The front cover of a toddler's board book needs a stiffener between its 0.5 mm card skin and the 0.2 mm first page, both 150 mm high and reaching 150 mm from the fold, with 8 mm corner radii. The skin has to swing freely over the first 8 mm from the fold. Skin and page share a window centred 96 mm from the fold and 29 mm below mid-height: 20 x 16 mm, with the lower edge arched inward at 30 mm radius. The finished cover may be up to 2 mm thick. It is bent by hand and dropped. 20,000 are needed a year.

Plain card, 0.5 mm thick, is glued over its whole face to skin and page. Together they make a 1.2 mm cover. Bending stiffness goes with thickness cubed, so that is about five times as stiff as the 0.7 mm of skin and page alone.

The board starts 8 mm from the fold, which leaves the joint free to swing, and runs to the fore edge: 142 x 150 mm. Its two outer corners take the 8 mm radius of the layers round it, so no step shows at the edge. The window repeats theirs exactly.

With one thickness and one outline, it comes off a steel-rule die in a single stroke.

The part in OpenSCAD (millimetres):

```openscad
// Cover board.

$fn = 96;

PAGE = 150;
CORNER_R = 8;
LINER_T = 0.5;  // board inside each cover
JOINT = 8;  // the board starts this far from the fold, so that the skin can swing
// window in the front cover
PEEP_W = 20;
PEEP_H = 16;
PEEP_ARC_R = 30;
PATCH_AT = [96, -29];  // the window's centre

module page(start) {
    hull() {
        translate([start, -PAGE / 2])
            square([PAGE - start - CORNER_R, PAGE]);
        for (side = [-1, 1])
            translate([PAGE - CORNER_R, side * (PAGE / 2 - CORNER_R)])
                circle(r = CORNER_R);
    }
}

// Three straight sides and a hollow one.
module peep_window() {
    w = PEEP_W / 2;
    h = PEEP_H / 2;
    half_angle = asin(w / PEEP_ARC_R);
    arc_y = -h - sqrt(pow(PEEP_ARC_R, 2) - pow(w, 2));
    steps = 16;

    translate(PATCH_AT)
        polygon(concat(
            [[-w, h], [w, h]],
            [for (i = [0 : steps])
                let (a = 90 - half_angle + 2 * half_angle * i / steps)
                [PEEP_ARC_R * cos(a), arc_y + PEEP_ARC_R * sin(a)]]
        ));
}

linear_extrude(LINER_T)
    difference() {
        page(JOINT);
        peep_window();
    }
```
